Rear end of a small motor; also carries its speed generator. Datum: joint with the frame; mm to the rear; angles from horizontal toward the floor.
- Frame: socket 79 × 3, outside 83
- M3 tie screws on a 70.5 circle at 0°, 90°, 180°, 270°; 3 mm clocking pin at 67.5°
- Bearing 8 × 22 × 7 from 7.2, spring washer behind it in 0.8; shaft tail 7 across
- End turns and switch: to 12.6, between radii 18.6 and 30
- Generator stator: 43.85 across, 23 to 30, two M2.5 screws on 39.5 at 117.5° and 297.5°; coils and their links reach 4.2 ahead of it
- Fixed core inside it: bore 11, same height
- Drag cup, turning between core and stator: 17.5 inside, 18.5 outside, open end at 20.1, inner floor at 31.1
- Cap at 24: socket 48, M2.5 screws on 59, on the diagonals
- Mains cable at 135°, neck 9 square, pull 100 N, fitted before this part; signal cable at 162.5°, neck 8 wide, collar 11.5 wide
- Earth lead, M4
- 3,000 a year

So many seats, bosses and cable ways in one wall suit an A380 die casting, machined only where something fits.

The frame pilot, 78.97 mm, and the bearing seat are turned in one chucking to hold the rotor central. The bearing's floor at 15 mm leaves the spring washer its 0.8 mm. Behind it, a pocket from 18 to 23 mm clears the generator's coils and links by 0.8 mm. A spigot of 11.08 mm grips the core, and a 44 mm seat centres the stator round it.

The mains cable is already joined to the windings, so its 9 mm notch is open toward the frame: the bell slides over the square neck, and the wall takes the pull. The signal cable lies in a separate channel on the cap's side, away from mains.

Tie screws end in threads 8 mm deep. The earth screw has a flat of its own and a thread through about 4 mm of wall.

CAD program (CadQuery, mm):

```python
"""Rear bell."""

from math import cos, radians, sin, tan
import cadquery as cq

LEAD_IN = 0.5
EDGE = 0.3
PILOT_PLAY = 0.03
STOCK = 0.5  # on the machined faces of die castings
CAST_WALL = 3
CAST_R = 1.5
ROOT_R = 0.5  # at the roots of bosses and ribs
DRAFT = 2
PITCH = {2.5: 0.45, 3: 0.5, 4: 0.7}
CORNER_ANGLES = (45, 135, 225, 315)
DOWEL_D = 3
DOWEL_ANGLES = (22.5, 202.5)
DOWEL_SEAT = 7
DOWEL_GRIP = 0.02
SEAM_R = 0.8
PILOT_D = 79
PILOT_H = 2.7
LIP_BORE = 75
BELL_NECK_D, BELL_NECK = 82.5, 4
BELL_D, BELL_BAND = 83.5, 10.5
BELL_STEP_D, BELL_STEP = 78, 15.5
BELL_CONE_D, BELL_L = 68, 24
BELL_HUB_D, BELL_HUB_END, BELL_FLOOR, BELL_HOLE = 28, 6, 15, 8
SMALL_BOSS_D, BELL_BOSS_END = 5.5, 13.8  # diameter of the bosses for the cap's and the generator's screws; end of the generator's alone
CAP_FLANGE_D = 64
CAP_D = 52
CAP_PCD = 59
CAP_PILOT_D = 48
CAP_PILOT_H = 2
TIE_SCREW = 3
TIE_PCD = 70.5
TIE_ANGLES = (0, 90, 180, 270)
CLOCK_ANGLE = 67.5  # of the pin that clocks the bell to a notch in the motor's stator
TIE_BOSS_D = 6.5
TIE_THREAD = 8
SMALL_THREAD = 6.5
REAR_BEARING = (8, 22, 7)
SHEET = 0.5
TACHO_D = 44
TACHO_SHEETS = 14
TACHO_PCD = 39.5
TACHO_SEAT, TACHO_FLOOR = BELL_L - 1, BELL_FLOOR + CAST_WALL
TACHO_POCKET_D = 35.5
TACHO_STACK = SHEET * TACHO_SHEETS
CORE_BORE = 11
CORE_GRIP = 0.08
CORE_SHOULDER_D = 13.5
CORE_SPIGOT_END = TACHO_SEAT + TACHO_STACK + LEAD_IN
LEAD_ANGLE = 135
LEAD_NOTCH = 9
SIGNAL_ANGLE = 162.5
CHANNEL_W = 8
CHANNEL_PAD_W = 16
SIGNAL_COLLAR = (2.5, 11.5)
SIGNAL_COLLAR_R = 27.5
TACHO_ANGLES = (SIGNAL_ANGLE - 45, SIGNAL_ANGLE + 135)
EARTH_ANGLE = 112.5
EARTH_Z = 5.5
EARTH_FLAT_R = 41
EARTH_FLAT_FROM = 1
EARTH_SCREW_L = 6


def polar(radius, angle):
    return radius * cos(radians(angle)), radius * sin(radians(angle))


def circle_of(diameter, angles, z=0):
    """Places on a pitch circle."""
    return [cq.Location(cq.Vector(*polar(diameter / 2, angle), z)) for angle in angles]


def lean(depth, angle=DRAFT):
    """How far a drafted wall leans over its depth."""
    return depth * tan(radians(angle))


def round_piece(corners):
    """A solid turned about z from corners (radius, z) or (radius, z, fillet)."""
    profile = cq.Sketch().polygon([corner[:2] for corner in [*corners, corners[0]]])
    for x, y, radius in (corner for corner in corners if len(corner) == 3):
        profile = profile.reset().vertices(cq.selectors.NearestToPointSelector((x, y, 0))).fillet(radius)
    return cq.Workplane("XZ").placeSketch(profile.reset()).revolve(360, (0, 0, 0), (0, 1, 0))


def drilled(steps, way=1, mouth=EDGE):
    """A hole from z = 0 through steps (diameter, depth), with a chamfered mouth and the drill's point."""
    r = steps[0][0] / 2
    corners, top = [(0, 0)] + [(r + mouth, 0)] * bool(mouth), mouth
    for d, depth in steps:
        corners += [(d / 2, top), (d / 2, depth)]
        top = depth
    corners.append((0, top + 0.3 * steps[-1][0]))
    return round_piece([(x, way * z) for x, z in corners])


def tap_steps(size, depth):
    return [(size, depth), (size - PITCH[size], depth + 1.75 * PITCH[size])]


def ream_steps(diameter, depth):
    return [(diameter, depth), (round(diameter - 0.2, 1), depth + 1)]


def pin(diameter, length, way=1):
    """A drafted core pin that is of this diameter at z = 0."""
    return round_piece([(0, 0), (diameter / 2, 0), (diameter / 2 - lean(length), way * length), (0, way * length)])


def boss(diameter, radius, reach, top, foot):
    """A drafted boss at this radius, drawn out into the wall or hub at radius reach."""
    return (
        cq.Workplane("XY", origin=((radius + reach) / 2, 0, top))
        .slot2D(abs(reach - radius) + diameter, diameter)
        .extrude(foot - top, taper=-DRAFT)
    )


def creases(part):
    """The open edges at which faces meet at an angle."""
    edges = []
    for edge in part.edges().vals():
        one, *other = edge.ancestors(part.val(), "Face").Faces()
        if other and not edge.IsClosed():
            middle = edge.positionAt(0.5)
            if one.normalAt(middle).dot(other[0].normalAt(middle)) < 0.95:
                edges.append(edge)
    return edges


def turned_to(angles):
    return [cq.Location(cq.Vector(0, 0, 0), cq.Vector(0, 0, 1), angle) for angle in angles]


def copies(tool, places):
    return cq.Workplane("XY").newObject([tool.val().moved(place) for place in places])


PRESSED_DOWEL = ream_steps(DOWEL_D - DOWEL_GRIP, DOWEL_SEAT)
PILOT_R = (PILOT_D - PILOT_PLAY) / 2
BELL_FRONT_SIDE = [(PILOT_R - LEAD_IN, -PILOT_H), (PILOT_R, LEAD_IN - PILOT_H), (PILOT_R, 0), (BELL_NECK_D / 2, 0, SEAM_R), (BELL_NECK_D / 2, BELL_NECK - 1), (BELL_D / 2, BELL_NECK)]
BELL_BORE = [(REAR_BEARING[1] / 2 + LEAD_IN, BELL_HUB_END), (REAR_BEARING[1] / 2, BELL_HUB_END + LEAD_IN), (REAR_BEARING[1] / 2, BELL_FLOOR),
             (BELL_HOLE / 2, BELL_FLOOR)]
CAP_PILOT_R = (CAP_PILOT_D - 2 * PILOT_PLAY) / 2
BELL_END = BELL_L + CAP_PILOT_H
BELL_CAP_SEAT = [(CAP_PILOT_R - EDGE, BELL_END), (CAP_PILOT_R, BELL_END - EDGE), (CAP_PILOT_R, BELL_L)]
BELL_TACHO_SEAT = [(TACHO_D / 2 + EDGE, BELL_END), (TACHO_D / 2, BELL_END - EDGE), (TACHO_D / 2, TACHO_SEAT)]
CORE_SPIGOT = [((CORE_BORE + CORE_GRIP) / 2 - EDGE, CORE_SPIGOT_END), ((CORE_BORE + CORE_GRIP) / 2, CORE_SPIGOT_END - LEAD_IN), ((CORE_BORE + CORE_GRIP) / 2, TACHO_SEAT)]
BELL_PIN_END = 0.7 - PILOT_H  # of the bosses for the tie screws and the clocking pin


def signal_channel():
    """Cast in the bell's end, on +x, for the generator's cable."""
    plan = cq.Sketch().rect(CAP_D / 2, CHANNEL_W).rect(*SIGNAL_COLLAR).clean().reset().vertices().fillet(ROOT_R).reset()
    return (
        cq.Workplane("XY", origin=(SIGNAL_COLLAR_R, 0, TACHO_FLOOR))
        .placeSketch(plan)
        .extrude(BELL_END + 1 - TACHO_FLOOR, taper=-DRAFT)
    )


def rear_bell_casting():
    lip, hub, seat, pilot, ring, socket = LIP_BORE / 2, BELL_HUB_D / 2, REAR_BEARING[1] / 2 - STOCK, PILOT_D / 2 + STOCK, CAP_PILOT_D / 2 + STOCK, TACHO_D / 2 - STOCK
    front, step, back, spigot, top = -PILOT_H - STOCK, BELL_STEP - CAST_WALL, BELL_L - CAST_WALL, CORE_BORE / 2 + STOCK, CORE_SPIGOT_END + STOCK
    # room for the rear end turns and the leads
    room = (
        round_piece([(0, front), (lip, front), (lip - lean(step - front, 2 * DRAFT), step, CAST_R), (BELL_CONE_D / 2 - CAST_WALL + STOCK, step, CAST_R),
                     (CAP_FLANGE_D / 2 - CAST_WALL + STOCK, back, 1), (ring, back, 1), (socket, BELL_FLOOR, 1), (hub + lean(BELL_FLOOR - BELL_HUB_END), BELL_FLOOR, CAST_R),
                     (hub, BELL_HUB_END), (seat, BELL_HUB_END), (seat - STOCK, BELL_FLOOR - STOCK, SEAM_R), (0, BELL_FLOOR - STOCK)])
        .rotate((0, 0, 0), (0, 0, 1), DOWEL_ANGLES[0])
        .cut(copies(boss(TIE_BOSS_D, TIE_PCD / 2, lip + 1, BELL_PIN_END, BELL_L), turned_to([*TIE_ANGLES, CLOCK_ANGLE])))
        .cut(copies(boss(SMALL_BOSS_D, CAP_PCD / 2, lip, BELL_FLOOR, BELL_L), turned_to(CORNER_ANGLES)))
        .cut(copies(boss(SMALL_BOSS_D, TACHO_PCD / 2, TACHO_PCD / 2 + STOCK, BELL_BOSS_END, BELL_L), turned_to(TACHO_ANGLES)))
        .cut(copies(boss(CHANNEL_PAD_W, SIGNAL_COLLAR_R - CAST_WALL, lip, BELL_FLOOR + 1.5, BELL_L), turned_to([SIGNAL_ANGLE])))
    )
    room = room.newObject(creases(room)).fillet(ROOT_R)
    return (
        round_piece([(0, front), (pilot, front), (pilot + EDGE, -STOCK, SEAM_R), (BELL_D / 2 + lean(BELL_NECK + STOCK, 1.5), -STOCK),
                     (BELL_D / 2 - lean(BELL_BAND - BELL_NECK, 1.5), BELL_BAND, CAST_R), (BELL_STEP_D / 2 + lean(BELL_STEP - BELL_BAND), BELL_BAND, SEAM_R),
                     (BELL_STEP_D / 2, BELL_STEP, CAST_R), (BELL_CONE_D / 2, BELL_STEP, 1), (CAP_FLANGE_D / 2, BELL_L + STOCK), (ring + EDGE, BELL_L + STOCK, SEAM_R),
                     (ring, BELL_END), (socket, BELL_END), (socket - EDGE, TACHO_SEAT + STOCK, SEAM_R), (TACHO_POCKET_D / 2, TACHO_SEAT + STOCK),
                     (TACHO_POCKET_D / 2 - EDGE, TACHO_FLOOR, SEAM_R), (CORE_SHOULDER_D / 2 + EDGE, TACHO_FLOOR, SEAM_R), (CORE_SHOULDER_D / 2, TACHO_SEAT + STOCK),
                     (spigot + EDGE, TACHO_SEAT + STOCK), (spigot, top), (0, top)])
        .cut(room)
        .cut(copies(signal_channel(), turned_to([SIGNAL_ANGLE])))
        .cut(pin(BELL_HOLE - STOCK, top - TACHO_FLOOR + 1, -1).translate((0, 0, top)))
    )


casting = rear_bell_casting()
bell = (
    casting.intersect(
        round_piece([(BELL_HUB_D, -PILOT_H), *BELL_FRONT_SIDE, (BELL_D, BELL_NECK), (BELL_D, BELL_L), *BELL_CAP_SEAT[::-1], *BELL_TACHO_SEAT, *CORE_SPIGOT[::-1],
                     (BELL_HOLE / 2, CORE_SPIGOT_END), *BELL_BORE[::-1], (BELL_HUB_D, BELL_HUB_END)]))
    .cut(copies(drilled(tap_steps(TIE_SCREW, TIE_THREAD)), circle_of(TIE_PCD, TIE_ANGLES, BELL_PIN_END)))
    .cut(copies(drilled(PRESSED_DOWEL), circle_of(TIE_PCD, [CLOCK_ANGLE], BELL_PIN_END)))
    .cut(copies(drilled(tap_steps(2.5, SMALL_THREAD), -1, mouth=0),
                [*circle_of(CAP_PCD, CORNER_ANGLES, BELL_L), *circle_of(TACHO_PCD, TACHO_ANGLES, TACHO_SEAT)]))
)

# The notch for the motor cable is open toward the frame, so that the bell goes on and comes off with that cable left in place
notch = (
    cq.Workplane("XY", origin=(PILOT_D / 2, 0, -PILOT_H))
    .box(LEAD_NOTCH, LEAD_NOTCH, LEAD_NOTCH + PILOT_H, centered=(True, True, False))
)
bell = bell.cut(copies(notch, turned_to([LEAD_ANGLE])))

# bare flat and thread for the earth screw
earth_flat = (
    cq.Workplane("XY", origin=(EARTH_FLAT_R, 0, EARTH_FLAT_FROM))
    .box(CAST_WALL, BELL_D, BELL_STEP, centered=(False, True, False))
)
earth_hole = (
    drilled([(4, EARTH_SCREW_L)])
    .rotate((0, 0, 0), (0, 1, 0), -90)
    .translate((EARTH_FLAT_R, 0, EARTH_Z))
)
bell = (
    bell.cut(copies(earth_flat, turned_to([EARTH_ANGLE])))
    .cut(copies(earth_hole, turned_to([EARTH_ANGLE])))
)

result = bell
```
